- Gives the end of a thin steel arm its grip on the floor, and covers the cut end so that it doesn't scratch.
- The arm is a tube, 1.6 mm outside and 1.3 mm inside, cut square. Datum: the tube's end.
- The arm turns on an 80 g robot and strikes the floor at changing angles. The force across the tip is at most about 1.1 N on an arm's longer end and 1.7 N on its shorter end.
- On the longer end, another such arm can slide along the tube toward the tip and must not catch.
- On the shorter end, another such arm's path crosses the tube's line at 60 degrees, its middle 6.2 mm beyond the tube's end; the part must stay clear of that arm, which is 1.6 mm thick.
- Hard floors, thin carpet, dry paving, sunlight.
- 40 a year, replaceable by the owner.

Bare steel would slide and scratch, so the tip wears polyethylene heat-shrink. It needs no mould, and an owner can cut it off and shrink on another. How well it grips and wears is to be tested.

The sleeve is 30 mm long: 28 mm on the tube and 2 mm beyond its end. The overhang shrinks down by itself to 1.4 mm outside and 0.9 mm inside, smaller than the tube, so it wraps the cut edge and keeps the sleeve from riding up the arm. It also stays clear of the other arm: it ends 4.2 mm short of the middle of that arm's path, measured along the tube, which leaves a gap of 4.2 x sin 60° - 0.8 - 0.7 x cos 60° = 2.5 mm.

Over the tube it is 2 mm across, a wall of about 0.2 mm. A square inner end would make a step that a sliding arm could catch. That end is therefore rolled out while hot into a ramp 3 mm long, down to 0.02 mm of wall.

CAD program (FreeCAD, mm):

```python
"""Tip sleeve. Heat-shrink as it sits: feathered at z = 0, and necked down beyond the arm's end."""

import FreeCAD as App
import Part
from FreeCAD import Vector

ARM_D = 1.6
SHRINK_GRIP = 0.04
SLEEVE_FEATHER = 0.02  # what is left of the wall where a sleeve's end is rolled out hot
TIP_SLEEVE_D = 2
TIP_SLEEVE_LENGTH = 30
TIP_RAMP = 3  # the other arm slides up it without catching
TIP_OVERHANG = 2
TIP_NECK_D = 1.4  # the overhang shrinks down to this
TIP_NECK_BORE = 0.9

bore, outside, arm_end = (ARM_D - SHRINK_GRIP) / 2, TIP_SLEEVE_D / 2, TIP_SLEEVE_LENGTH - TIP_OVERHANG
profile = Part.makePolygon([
    Vector(bore, 0, 0),
    Vector(ARM_D / 2 + SLEEVE_FEATHER, 0, 0),
    Vector(outside, 0, TIP_RAMP),
    Vector(outside, 0, arm_end),
    Vector(TIP_NECK_D / 2, 0, TIP_SLEEVE_LENGTH),
    Vector(TIP_NECK_BORE / 2, 0, TIP_SLEEVE_LENGTH),
    Vector(bore, 0, arm_end),
    Vector(bore, 0, 0),
])
sleeve = Part.Face(profile).revolve(Vector(0, 0, 0), Vector(0, 0, 1), 360)

result = sleeve
Part.show(result)
```
